- Turns a hand's squeeze into a push on two steel drive plates in a bar clamp.
- Datum: x rearward from the pivot, y up from the bar's centre line, z from its middle plane.
- Pivot at (0, -7): an 8 mm post on each side, from z 3.2 outward. Side walls at z ±8.
- An 18 x 5 mm bar runs through at y 0, 5 mm across z.
- The plates' front face stands at x 11, 15 mm wide. Push them at y -16.5, by at least 5 mm.
- Swing: 29.5 degrees. An 8 mm boss at (-12.4, -17) stops it forward; rearward it enters a handle mouth about 16 mm wide.
- Squeeze: 300 N, 61 mm below the pivot. Without friction this gives 1,930 N at the plates and 1,630 N at the pivot.
- A soft skin, 1.4 mm thick, will cover the front from y -31 to -95.
- Oil and sawdust; 100,000 a year.

With 1,630 N on two short posts, the eyes decide the shape. I use PA6-GF30, in a mould that parts on the middle plane, with one slide from behind for the fork and the hollow.

The head is 15 mm wide and forks round the bar with 0.6 to 0.8 mm to spare on each side. Each cheek bears on about 4.3 mm of post: 815 / (8 x 4.3) = 24 MPa. The load pulls the eye against the post's rear side, so there is 6.85 mm of material behind and above the bore, but only 3.6 mm in front, where space is short.

The nose is an arc of 15.5 mm radius. It rolls and slides on the plates and moves them 5.3 mm over the full swing.

Below the head the lever is hollow, open to the rear, with cross ribs about 2 mm thick between three cells. This keeps the walls even. The front is set back 1.4 mm for the skin, which ends at steps.

CAD program (CadQuery, mm):

```python
"""Trigger."""

from math import cos, radians, sin, tan
import cadquery as cq

DRAFT = 1
CORE_DRAFT = 0.6
GRIP_T = 1.4  # soft skin on handle and trigger
ROOM_HALF = 8
PIVOT = (19, -7)
PIVOT_D = 8
TRIGGER_HALF = 7.5
TRIGGER = [(-8, -18, 1), (-11.7, -24, 1), (-16, -30, 1.5), (-18.3, -34, 3), (-18, -40.5, 5), (-17.2, -49.5, 6.5), (-18.6, -57.5, 6.5),
           (-20.2, -63.5, 6.5), (-20.2, -70.5, 6.5), (-21.8, -77, 6.5), (-24.6, -82, 6.5), (-25.9, -88, 6.5), (-28.8, -93, 6),
           (-32.5, -98, 5), (-36, -104, 4), (-37, -108.5, 3), (-33, -111.5, 2), (-25, -110, 1.5), (-17, -104, 1), (-9, -90, 1),
           (-3, -73, 1), (0.5, -60, 1), (3, -45, 1), (5.5, -37.5, 1), (11, -32, 1), (12, -28.5, 1), (1, -23, 1)]
TRIGGER_ZONE = [(-24, -29.5), (-15.5, -32, 3), (-7.5, -57.5, 55), (-15, -85.5, 30), (-23.5, -96, 6), (-39, -93.5), (-39, -29.5)]
HUB_R, HUB_FRONT = 11, 7  # the pivot's eye is deepest behind and above its post, where it carries the nose's load
NOSE_R = 15.5
NOSE_Y = -16.5
NOSE_TURN = 31
FORK_HALF = 3.4
FORK_LOW = -16.5
HEEL_RELIEF = [(2, -23.6), (14, -30), (14, -20), (2, -20)]  # clears the plates at the end of the stroke
TRIGGER_HOLLOW = [(-5.5, -18), (-7.5, -24.5), (-13, -32.5, 5), (-12, -53.5, 60), (-17.3, -83.5, 40), (-33.7, -107), (26, -107), (26, -18)]
TRIGGER_CELLS = [(-20, -46.5), (-48, -75.5), (-77, -106.3)]


def prism(corners, z0, z1, angle=DRAFT):
    """A wall, rib or pocket from its outline."""
    points = [c[:2] for c in corners]
    outline = cq.Sketch().polygon([*points, points[0]])
    for x, y, *radius in corners:
        if any(radius):
            outline.reset().vertices(cq.selectors.NearestToPointSelector((x, y, 0))).fillet(radius[0])
    outline.reset()
    return cq.Workplane("XY", origin=(0, 0, z0)).placeSketch(outline).extrude(z1 - z0, taper=angle)


def post(d, z0, z1, at=(0, 0), angle=CORE_DRAFT):
    """A round boss or a cored hole."""
    return cq.Workplane("XY", origin=(*at, z0)).circle(d / 2).extrude(z1 - z0, taper=angle)


def cells(spans, half, x0, x1, r=1, angle=CORE_DRAFT):
    """Hollows that a slide cores along x, from x0 down to x1, each over a span of y."""
    return [
        cq.Workplane("ZY", origin=(x0, (a + b) / 2, 0))
        .placeSketch(cq.Sketch().rect(2 * half, abs(b - a)).vertices().fillet(r).reset())
        .extrude(x0 - x1, taper=angle)
        for a, b in spans
    ]


def pillow(rows, half, inset=0):
    """The upper half of a hand grip: an anticlockwise outline that rounds over into a flat side. With inset, what lies so far under its surface."""
    points = [cq.Vector(x, y, 0) for x, y, _ in rows]
    steps = [b - a for a, b in zip(points, points[1:])]
    along = [(a.normalized() * b.Length + b.normalized() * a.Length).normalized()
             for a, b in zip([steps[0], *steps], [*steps, steps[-1]])]
    run, levels = [0.0], []
    for step in steps:
        run.append(run[-1] + step.Length)
    for angle in range(0, 81, 16):
        z, over = half * sin(radians(angle)) / sin(radians(80)), 1 - cos(radians(angle))
        depths = [inset + z * tan(radians(1.5 * DRAFT)) + over * max(r - inset, 0.5) for *_, r in rows]
        ring = [p + cq.Vector(-t.y * d, t.x * d, z) for p, t, d in zip(points, along, depths)]
        curves = [cq.Edge.makeSpline(ring[k:k + 6], tangents=[along[k], along[k:k + 6][-1]], parameters=run[k:k + 6], scale=False)
                  for k in range(0, len(steps), 5)]
        levels.append(cq.Wire.assembleEdges([*curves, cq.Edge.makeLine(ring[-1], ring[0])]))
    return cq.Workplane(obj=cq.Solid.makeLoft(levels))


def skin(rows, half, zone):
    """The room of a soft grip: all within the zone that lies outside the rigid piece."""
    return prism(zone, half + 1, -1).cut(pillow(rows, half - GRIP_T, GRIP_T))


def trigger_half():
    return pillow(TRIGGER, TRIGGER_HALF).cut(prism(HEEL_RELIEF, TRIGGER_HALF + 1, -0.5, CORE_DRAFT))


def trigger_head():
    """It turns beside the bar's lower edge, and its nose pushes the plates below the bar"""
    top, knee = PIVOT[1] + HUB_R, (HUB_R, NOSE_Y - NOSE_R * tan(radians(NOSE_TURN / 2)))
    chin = (knee[0] - 9 * sin(radians(NOSE_TURN)), knee[1] - 9 * cos(radians(NOSE_TURN)))
    corners = [(HUB_R, top, HUB_R), (-HUB_FRONT, top, HUB_FRONT), (-9, -23), chin, (*knee, NOSE_R)]
    return prism(corners, 0, TRIGGER_HALF, CORE_DRAFT)


def trigger_fork():
    """Where the bar passes through the head"""
    return cells([(FORK_LOW, HUB_R + 2)], FORK_HALF - 0.1, HUB_R + 1, -15)[0]


def trigger_hollow():
    outline = prism(TRIGGER_HOLLOW, -TRIGGER_HALF, TRIGGER_HALF, 0)
    return [cell.intersect(outline) for cell in cells(TRIGGER_CELLS, FORK_HALF + 0.1, 15, -34)]


trigger = trigger_half().cut(skin(TRIGGER, TRIGGER_HALF, TRIGGER_ZONE)).union(trigger_head())
for hollow in trigger_hollow():
    trigger = trigger.cut(hollow)
trigger = trigger.cut(trigger_fork()).cut(post(PIVOT_D + 0.3, ROOM_HALF, 0, (0, PIVOT[1])))

result = trigger.union(trigger.mirror("XY"))
```
